Four of these hang a drone's battery tray, and the cargo deck below it, from the hub's lower plate, so each takes about 110 N of pull at 2 g and up to 4.2 N m of bending when the cargo is thrown sideways. The distance from the plate's underside to the top of the stack below is 161.5 mm; the plate is 2 mm thick, the stack is a 1.5 mm angle on a 2 mm tray, all have 5.5 mm holes on the post's axis, and another post continues underneath. At the lower end the nearest upright wall is 22 mm from the axis, and just under the plate the mount of a landing leg comes to 12 mm from it. Assembly is with ordinary hand tools, and 240 are needed a year.

Bending governs here, not pull, and the joint faces are the weak place. The post is hexagon bar, 8 mm across flats, cut and faced to 161.5 mm in the lathe and tapped M5 at both ends. The flats let a spanner hold it while the joint is tightened, so nothing else has to be machined.

The threads are 13 mm deep. A screw through the plate goes 10 mm into the top one, and a stud through tray and angle joins the lower one to the next post.

At 4 N m the M5 thread clamps with about 4 / (0.2 x 0.005) = 4 kN. Round a 5.5 mm hole the hexagon's end face then stays shut up to about 5.5 N m, against 4.2 needed. That margin is modest and depends on the tightening torque.

At the tapped section 4.2 N m gives 4,200 / 47 = 90 MPa, which 7075 carries easily.

The model, in CadQuery:

```python
"""Upper post."""

import math

import cadquery as cq

ARM_Z = 462  # height of the arms' axes
SHEET = 2
HALF_GAP = 26  # from the arms' axes to each plate
LOWER_Z = ARM_Z - HALF_GAP - SHEET
TRAY_Z = 269
TRAY_TOP = TRAY_Z + SHEET
POST_AF = 8
POST_THREAD = 5
FENCE = (30, 12, 1.5)
UPPER_POST_L = LOWER_Z - (TRAY_TOP + FENCE[2])
POST_TAP = 13

length = UPPER_POST_L

result = (
    cq.Workplane("XY")
    .polygon(6, POST_AF / math.cos(math.pi / 6))
    .extrude(length)
    .faces("<Z")
    .workplane()
    .hole(POST_THREAD, POST_TAP)
    .faces(">Z")
    .workplane()
    .hole(POST_THREAD, POST_TAP)
)
```
